- Guides a trimmer carriage straight up and down on the side of a mower. Two rods, 62 mm apart, share a load below 12 N.
- Datum: the underside of the lower fixed lug, where the raised carriage stops.
- Fixed lugs: 0 to 5 mm and 32 to 37 mm above the datum, with 8.3 mm holes.
- The carriage, of glass-filled nylon, hangs below the datum. It has a 7.92 mm hole, 20 mm deep, in which the rod must hold fast.
- The carriage drops 30 mm and has to stop there.
- Fitted from above once the carriage is in place; a cover fitted later leaves 50 mm free above the upper lug.
- Water, dust and clippings, no grease.
- 120,000 a year.

The rod moves with the carriage and slides in the lugs, so one piece can be guide and lower stop. Its 12 mm head comes down on the upper lug after exactly 30 mm: the underside of the head sits 67 mm above the datum, and the lug's top is at 37 mm.

The shank is 8 mm thick and 86 mm long, of which 19 mm sit in the carriage. That end is knurled and pressed in, so no screw can shake loose. A short taper at the tip finds the hole.

In the lugs 0.3 mm of play over 37 mm lets the rod lean by half a degree at most, and gives dirt a way out.

Drawn stainless wire is already smooth and true to size, so heading one end in a single blow and knurling the other is all the forming needed.

The model, in CadQuery:

```python
"""Slide rod. Its knurled end is pressed into the carriage; its head is the lower stop.

z = 0 is the underside of the head, 67 mm above the datum while the carriage is raised.
SLIDE_LUGS, SLIDE_FOOT and SLIDE_TOP are heights above the ground, where the datum lies at 111.
The knurl is not drawn: it covers the lowest 19 mm at most, and is up to 8.2 mm across, so that it passes the lugs.
"""

import cadquery as cq

FRONT = "XZ"
ROD_D = 8
TRIM_DROP = 30
SLIDE_LUGS = (111, 143)
SLIDE_LUG_T = 5
SLIDE_FOOT = 91
SLIDE_TOP = SLIDE_LUGS[1] + SLIDE_LUG_T + TRIM_DROP
SLIDE_L = SLIDE_TOP - SLIDE_FOOT - 1
SLIDE_SECTION = [(0, -SLIDE_L), (ROD_D / 2 - 0.6, -SLIDE_L), (ROD_D / 2, 1 - SLIDE_L), (ROD_D / 2, 0), (6, 0), (6, 2), (5.5, 2.5), (0, 2.5)]

rod = cq.Workplane(FRONT).polyline(SLIDE_SECTION).close().revolve(360, (0, 0), (0, 1))

result = rod
```
